When a spraying drone is packed, its front right arm lies beside the body and snaps into a bought spring clip. Design what holds that clip on the frame's side rail.

Datum: the rail's outer face at mid-height; x toward the tail, y outward, z up.

- Rail: flat, 56 mm high, with M3 threads at x = ±18, z = 0, in a 3 mm wall. Two tapping-screw heads, 5.5 mm across and 2.4 mm high, stand on its face at x = 20, z = ±16.
- Tube: 40 mm round. Its axis passes x = -4.2, y = 71.6, z = -64.1 and runs aft, 7.2° outward and 12.5° downward.
- Clip: 19 mm wide, opening outward; its flat back lies 24 mm inboard of the tube's axis and takes one 2.9 mm tapping screw. It must not turn on that screw.
- The rear arm is folded afterwards. Its 48 mm sleeve passes with its axis about y = 49, z = 18.
- The operator pushes the tube in with some 100 N. Farm tracks shake it.
- Sun and spray; 100 a year.

The clip's seat is centred 43 mm out and 62 mm below the rail's middle, tilted two ways, and the rear arm's sleeve fills the space straight out from the rail. The link must therefore slope down under the sleeve.

Two struts, 5 × 14 mm, start 42 mm apart on the rail and meet behind the clip. As a triangle they work mostly in push and pull: 100 N inward puts about 300 N into the lower one, or 4 MPa. About 15 mm remain between the upper strut and the sleeve.

The foot is a 7 mm plate, 44 mm long, with 3.4 mm holes for the two M3 screws. Its corners are cut off at a slope, which leaves 0.8 mm beside the tapping-screw heads on the rail. The seat follows the tube's two angles. Lips 1 mm high on either side of the clip's 19 mm keep it from turning, and a 2.3 mm hole takes the tapping screw.

A hundred pieces with such angles would need an awkward mould or long milling. Printed from PA12 powder, they need neither, and the nylon is tough enough for shaking.

The part in CadQuery (millimetres):

```python
"""Front right stand."""

import math

import cadquery as cq

CLEAR = {3: 3.4, 4: 4.5, 5: 5.5, 6: 6.6}  # clearance holes
PLATE = 2.28  # stock sheet
BELLY = 563  # underside of the bottom plate
BAY = 56  # between the plates
FLOOR = BELLY + PLATE
BAY_MID = FLOOR + BAY / 2
SIDE_ROOT = (191, 179, 595)
SIDE_YAW = 66
SIDE_RISE = -1.5
SIDE_FOLD = 106
FRONT_DIP = 13.5  # lean of the side hinges: the front arms fold under the rear ones

FRAME_HALF = 165
CLIP_X, CLIP_SCREW, CLIP_FOOT = 95, 18, 7  # where a folded front arm is caught
CLIP_W = 19
CLIP_BACK = 24
CLIP_PAD = 10
PIN_Z = -17


def turn(axis, angle):
    return cq.Location((0, 0, 0), axis, angle)


def at(frame, *point):
    return (frame * cq.Location(point)).toTuple()[0]


def hinge_frame():
    """The arm's station and heading, with its rise and the turn of the hinge about the arm."""
    x, y, z = SIDE_ROOT
    heading = cq.Location((-x, y, z)) * turn((0, 0, 1), 180 - SIDE_YAW)
    return heading * turn((0, 1, 0), -SIDE_RISE) * turn((1, 0, 0), FRONT_DIP - 90)


def folded():
    return hinge_frame() * cq.Location((0, 0, PIN_Z)) * turn((0, 1, 0), SIDE_FOLD) * cq.Location((0, 0, -PIN_Z))


def clip_jaws():
    """On the folded tube's axis, from the stand's foot: z along the tube, x toward the stand."""
    tube = cq.Location((CLIP_X, FRAME_HALF, BAY_MID)).inverse * folded()
    along = at(tube, 1, 0, 0)[0] - at(tube, 0, 0, 0)[0]
    shift = -at(tube, 0, 0, -CLIP_BACK - CLIP_PAD / 2)[0] / along
    return tube * cq.Location((shift, 0, 0)) * turn((0, 1, 0), 90)


jaws, strut, half = clip_jaws(), 5, 7
foot = [(10, BAY / 2), (CLIP_SCREW + 4, 4), (CLIP_SCREW + 4, -4), (10, -BAY / 2)]
_, y, z = at(jaws, CLIP_BACK + CLIP_PAD / 2, 0, 0)

stand = (
    cq.Workplane("XZ")
    .polyline([*foot, *((-px, pz) for px, pz in foot[::-1])])
    .close()
    .extrude(-CLIP_FOOT)
)

for z0, z1 in ((-24, z - 3), (18, z + 3)):
    dy, dz = y - strut / 2, z1 - z0
    stand = stand.union(
        cq.Workplane("YZ")
        .center((strut / 2 + y) / 2, (z0 + z1) / 2)
        .slot2D(math.hypot(dy, dz) + strut, strut, math.degrees(math.atan2(dz, dy)))
        .extrude(half, both=True)
    )

pad = (
    cq.Workplane(cq.Plane(jaws))
    .center(CLIP_BACK - 1, 0)
    .box(CLIP_PAD + 1, 2 * half, CLIP_W + 4, centered=(False, True, True))
)
channel = cq.Workplane(cq.Plane(jaws)).box(CLIP_BACK, 40, CLIP_W + 0.5, centered=(False, True, True))
pilot = (
    cq.Workplane(cq.Plane(jaws * cq.Location((CLIP_BACK, 0, 0)) * turn((0, 1, 0), 90)))
    .circle(2.3 / 2)
    .extrude(CLIP_PAD)
)
screws = (
    cq.Workplane("XZ")
    .pushPoints([(CLIP_SCREW, 0), (-CLIP_SCREW, 0)])
    .circle(CLEAR[3] / 2)
    .extrude(-CLIP_FOOT)
)

result = stand.union(pad).cut(channel).cut(pilot).cut(screws)
```
